A servo swings this crank to move one gripper finger and, through gear teeth, an opposite crank. Its datum is the servo shaft.

- Bolts to a flat disc horn by two M3 screws on a 14 mm circle, in line with the arm. The central M3 screw, with a 5.6 mm head, must stay reachable.
- Finger pivot: fully threaded M3 screw, 31.5 mm from the shaft, with little play.
- Mating gear: 27 mm away, 18 teeth to the circle, module 1.5, 20° pressure angle. Its teeth stand at 52.5° from its arm and every 20° on. The two arms must mirror each other from 25° to 93° off the line of centres, each measured from the side away from its mate.
- Layer thickness: 3 mm. At 93°, a 6.5 mm link eye lies 6.97 mm from the arm's centre line.
- Loads: 1.08 N m, half to the mate; 42 N across the plate at the pivot, from a knock.
- Indoors, some dust; 20,000 a year.

Arm and gear sector can be one flat piece, so the teeth cost nothing extra once a blanking die exists. I use 3 mm 6061-T6.

At the mesh, 540 / 13.5 = 40 N acts on the teeth, a light load at this width. The contact line moves through 68°, or 3.4 pitches; eight teeth leave at least one beyond it at both ends. The first tooth stands 42.5° from the arm, half a pitch off the mate's 52.5°, so the arms mirror each other. Backlash of 0.3 mm allows for blanked teeth and small errors in the centres.

The link eye leaves 3.72 mm beside the arm's centre line. A 7 mm wide arm uses 3.5 mm of it.

An 8 mm centre hole passes the shaft screw's head. It also locates the jig that drills the 3.2 mm horn holes and reams the finger pivot to 3.03 mm. The knock bends the arm to 42 x 20.4 / 10.5 mm³ = 82 MPa.

The model, in build123d:

```python
"""Drive crank."""

import math
from build123d import *

PLATE = 3.0
PIVOT_HOLE = 3.03  # reamed, greased: 0.03 of play on a full M3 and 0.15 on the thinnest plated thread
SCREW_HOLE = 3.2
LEAD_IN = 0.3  # on the face from which a screw enters a drilled hole
MODULE, TEETH = 1.5, 18
GEAR_X = MODULE * TEETH / 2
CRANK = 31.5  # hole centres of cranks and links
PRESSURE_ANGLE, BACKLASH = 20.0, 0.3  # blanked teeth, greased; the two gears' centres are held within 0.2
SECTOR_TEETH = 8
DRIVE_FIRST_TOOTH = 42.5  # from the arm; the mating gear's stands half a pitch further on
ROOT_RADIUS, TIP_RADIUS = GEAR_X - 1.25 * MODULE, GEAR_X + MODULE
ROOT_FILLET, TIP_FILLET = 0.5, 0.3
CRANK_WIDTH = 7.0
HORN_CIRCLE = 14.0  # bolt circle of a standard 25T disc horn
HUB_HOLE = 8.0
HORN_HOLES = [(x * HORN_CIRCLE / 2, 0) for x in (-1, 1)]
UNDERSIDE = Plane.XY.rotated((180, 0, 0))


def polar(radius, angle, about=(0, 0)):
    return (about[0] + radius * math.cos(math.radians(angle)), about[1] + radius * math.sin(math.radians(angle)))


def from_below(*points):
    return [Pos(*p) * UNDERSIDE.location for p in points]


def tooth_profile():
    """One involute tooth along +x, with radial flanks below the base circle."""
    base = GEAR_X * math.cos(math.radians(PRESSURE_ANGLE))

    def involute(radius):
        angle = math.acos(base / radius)
        return math.degrees(math.tan(angle) - angle)

    half = 90 / TEETH - math.degrees(BACKLASH / 4 / GEAR_X) + involute(GEAR_X)
    flank = [polar(r, involute(r) - half) for r in (base + (TIP_RADIUS - base) * (k / 5) ** 2 for k in range(6))]
    with BuildSketch() as tooth:
        with BuildLine():
            Line((0, 0), flank[0])
            Spline(*flank)
            mirror(about=Plane.XZ)
            ThreePointArc(flank[-1], (TIP_RADIUS, 0), (flank[-1][0], -flank[-1][1]))
        make_face()
        fillet(tooth.vertices().group_by(Axis.X)[-1], TIP_FILLET)
    return tooth.sketch


def crank_outline(first_tooth, hand):
    """A toothed sector with its arm along +x; the teeth run anticlockwise (hand 1) or clockwise (-1) from the arm."""
    tooth, pitch = tooth_profile(), 360 / TEETH
    with BuildSketch() as crank:
        Circle(ROOT_RADIUS)
        with Locations((CRANK / 2, 0)):
            SlotCenterToCenter(CRANK, CRANK_WIDTH)
        with Locations(*[Rot(Z=hand * (first_tooth + k * pitch)) for k in range(SECTOR_TEETH)]):
            add(tooth)
        fillet(crank.vertices().filter_by(lambda v: abs(math.hypot(v.X, v.Y) - ROOT_RADIUS) < 0.01), ROOT_FILLET)
    return crank.sketch


with BuildPart() as crank:
    extrude(crank_outline(DRIVE_FIRST_TOOTH, -1), amount=PLATE, dir=(0, 0, 1))
    Hole(HUB_HOLE / 2)
    with Locations(*from_below(*HORN_HOLES)):
        CounterSinkHole(SCREW_HOLE / 2, SCREW_HOLE / 2 + LEAD_IN, counter_sink_angle=90)
    with Locations(*from_below((CRANK, 0))):
        CounterSinkHole(PIVOT_HOLE / 2, PIVOT_HOLE / 2 + LEAD_IN, counter_sink_angle=90)

result = crank.part
```
